- Carries the travel gearbox of a rail-borne loading robot, so that its pinion meshes with a fixed rack.
- Datum: the pinion's axis and the gearbox's mounting face.
- Gearbox: 110 mm spigot, 5 mm long; four holes for M10 on a 165 mm circle, in a flange 14 mm thick.
- Robot frame: a steel pad 440 mm long and 60 high, with four M16 threads 318 mm above the axis, at 110 and 190 mm to each side.
- The rack's side face passes 20 mm from the mounting face, on the pinion's side. A cable trough passes 98 mm below the axis.
- Tooth force: 9 kN peak along the rack, 48 mm below the axis, and 3.3 kN upward.
- The mesh must be adjustable by a few millimetres in height. 60 a year.

This is a hanging plate with a long lever: the tooth force acts 366 mm below the upper screws.

S235, 15 mm thick, is laser-cut. That leaves 5 mm to the rack and gives the M10 gearbox screws a thread right through. The outline widens from 164 mm at the foot to the pad's full 440, so in-plane bending at the pad's lower edge is only 9,000 x 336 / 484,000 = 6 MPa.

Four upright slots for M16 let the plate move 4 mm up or down to set the mesh. Vertical force is then held by friction alone. The outermost screw carries 9,000 x 366 x 190 / 96,400 = 6.5 kN from the moment, 7.6 kN with its share of the direct forces. At 90 kN of tension and a friction of 0.12 it holds 11 kN.

The spigot's hole is 110.5 mm, so the gearbox drops in easily; the slots set its height anyway. The foot ends 20 mm above the trough.

CAD program (FreeCAD, mm):

```python
"""Drive plate. Its slots set the pinion's mesh.

The pinion's axis is z, and y is up. The face on the frame's pad is z = 0; the gearbox's mounting face is z = 15."""

import math
import FreeCAD as App
import Part
from FreeCAD import Vector

CLEAR = {4: 4.5, 5: 5.5, 6: 6.6, 8: 9, 10: 11, 12: 13.5, 16: 17.5, 20: 22}
LEVELLING = 1
CARRIER_TOP = 385
CARRIER_PLATE = (236, 20)
BOGIE_Z = CARRIER_TOP + 2 * CARRIER_PLATE[1] + LEVELLING
RACK_MODULE = 4
RACK_Z = 110
TRAVEL_PINION = 24
DRIVE_PLATE = 15
DRIVE_PAD = (80, 60, 440)
DRIVE_SCREWS = (-190, -110, 110, 190)
PINION_Z = RACK_Z + RACK_MODULE * TRAVEL_PINION / 2
GEARBOX = {"spigot": 110, "circle": 165, "screw": 10}


def polar(length, angle):
    return length * math.cos(math.radians(angle)), length * math.sin(math.radians(angle))


def ring(centre, circle, count, start=0):
    """Points on a bolt circle round an axis."""
    return [centre + Vector(*polar(circle / 2, start + 360 * k / count), 0) for k in range(count)]


def slot(x, low, high, r):
    """An upright slot's cutter, between end centres at y = low and y = high."""
    a, b = Vector(x + r, low, -1), Vector(x + r, high, -1)
    c, d = Vector(x - r, high, -1), Vector(x - r, low, -1)
    wire = Part.Wire([
        Part.LineSegment(a, b).toShape(),
        Part.Arc(b, Vector(x, high + r, -1), c).toShape(),
        Part.LineSegment(c, d).toShape(),
        Part.Arc(d, Vector(x, low - r, -1), a).toShape(),
    ])
    return Part.Face(wire).extrude(Vector(0, 0, DRIVE_PLATE + 2))


def plate(corners, radius, thickness):
    """A flat piece cut from sheet or plate, lying on z = 0."""
    points = [Vector(x, y, 0) for x, y in corners]
    blank = Part.Face(Part.makePolygon(points + points[:1])).extrude(Vector(0, 0, thickness))
    upright = [e for e in blank.Edges if abs(e.CenterOfMass.z - thickness / 2) < 1e-6]
    return blank.makeFillet(radius, upright)


DRIVE_ROW = BOGIE_Z + 50 - PINION_Z

half = [(82, -78), (DRIVE_PAD[2] / 2, DRIVE_ROW - 30), (DRIVE_PAD[2] / 2, DRIVE_ROW + 35)]
slots = [slot(x, DRIVE_ROW - 4, DRIVE_ROW + 4, CLEAR[16] / 2) for x in DRIVE_SCREWS]
spigot = Part.makeCylinder((GEARBOX["spigot"] + 0.5) / 2, DRIVE_PLATE + 2, Vector(0, 0, -1))
screws = [Part.makeCylinder(GEARBOX["screw"] / 2, DRIVE_PLATE + 2, p)
          for p in ring(Vector(0, 0, -1), GEARBOX["circle"], 4, 45)]

drive = plate(half + [(-x, y) for x, y in half[::-1]], 15, DRIVE_PLATE)
drive = drive.cut([spigot] + slots + screws)

result = drive
Part.show(result)
```
